Each of the two fingers of a robot's gripper swings on an upright shaft, which a small wheel at its lower end turns. Heights are from the hand's middle.

What it meets:
- two knuckle plates, 6 mm thick, with inner faces at +29 and −29. Each has a plastic bush of 8 mm bore, 5.5 mm long in all, with a 1 mm flange on the inner face;
- the wheel, bore 8 mm, whose hub ends at −55. A worm between the two wheels drives its teeth at −43, 12 mm from the shaft's axis. A 2.5 mm spring pin crosses hub and shaft at −51, square to the finger's face;
- the finger, a flat frame held by M4 screws at +18 and −18. Its back lies 4 mm from the shaft's axis.

The shaft must turn freely without rattling up and down. If only one finger touches something hard, its wheel passes on 7.7 N m. Four a year.

I turn it from drawn C45 bar, 90 mm long in all, with a thick middle and two thin ends.

The middle is 12 mm across and 55.6 long. Between the bushes' flanges there are 56 mm, so 0.4 mm of end play remains and the shoulders keep the shaft in place. The ends are 7.97 mm, to run in the 8 mm bushes. The lower one continues to −55 for the wheel.

A flat along the whole middle, 4 mm from the axis, gives the finger a broad seat that it can't turn on. It leaves 10 mm of steel, and two M4 threads go right through.

The shaft is loaded most at the lower bush. At 7.7 N m the worm pushes the wheel's teeth with 640 N, or 680 N with the part that forces worm and wheel asunder, 12.25 mm below the bush's middle. That bends the 8 mm end with 166 MPa, and the torque adds 77 MPa of shear: together they equal 213 MPa of tension. The pin's hole comes next. It cuts the 8 mm end's torsional modulus from 100 to about 74 mm³, so 7.7 N m makes 104 MPa of shear, which equals 180 MPa of tension. Drawn C45 of this size yields at about 500 MPa, and carries both easily.

When a shaft has to come out, the worm comes out first. The pin is driven inward, and the worm's thread stands 0.6 mm in its way.

The model, in FreeCAD:

```python
"""Finger shaft. The finger lies on its flat, at +X; the wheel is pinned to its lower end."""

import FreeCAD as App
import Part
from FreeCAD import Vector

CROSS_PIN_D = 2.5
HAND_T = 6
PALM_H = 58
PIVOT_D = 12
PIVOT_JOURNAL = 8
PIVOT_FLAT = 4
BUSH_FLANGE_T, PIVOT_END_PLAY = 1, 0.4  # of a finger's shaft between its two bushes
GRIP_FACE = 8
GRIP_Y = -43
FINGER_SCREWS = (-18, 18)


def bore(x, z, diameter, depth):
    """A hole that goes in from x, along -X."""
    return Part.makeCylinder(diameter / 2, depth, Vector(x, 0, z), Vector(-1, 0, 0))


def turned(*corners):
    """A round piece, from (diameter, z) corners of half its section; a third number chamfers that corner."""
    points = [Vector(c[0] / 2, 0, c[1]) for c in corners]
    outline = []
    for i, corner in enumerate(corners):
        p = points[i]
        if len(corner) == 3:
            for neighbour in (points[i - 1], points[(i + 1) % len(points)]):
                outline.append(p + (neighbour - p).normalize() * corner[2])
        else:
            outline.append(p)
    section = Part.Face(Part.makePolygon(outline + [outline[0]]))
    return section.revolve(Vector(0, 0, 0), Vector(0, 0, 1), 360)


KNUCKLE_Y = PALM_H / 2
GRIP_HUB_L = 8
GRIP_PIN_Y = 8

body, journal, low = KNUCKLE_Y - BUSH_FLANGE_T - PIVOT_END_PLAY / 2, PIVOT_JOURNAL - 0.03, GRIP_Y - GRIP_FACE / 2 - GRIP_HUB_L
shaft = turned((0, low), (journal, low, 0.3), (journal, -body), (PIVOT_D, -body), (PIVOT_D, body), (journal, body), (journal, KNUCKLE_Y + HAND_T, 0.3), (0, KNUCKLE_Y + HAND_T))
shaft = shaft.cut(Part.makeBox(4, PIVOT_D, 2 * body, Vector(PIVOT_FLAT, -PIVOT_D / 2, -body)))
shaft = shaft.cut(bore(PIVOT_JOURNAL / 2, GRIP_Y - GRIP_PIN_Y, CROSS_PIN_D, PIVOT_JOURNAL))
for z in FINGER_SCREWS:
    shaft = shaft.cut(bore(PIVOT_FLAT, z, 4, PIVOT_D))

result = shaft
Part.show(result)
```
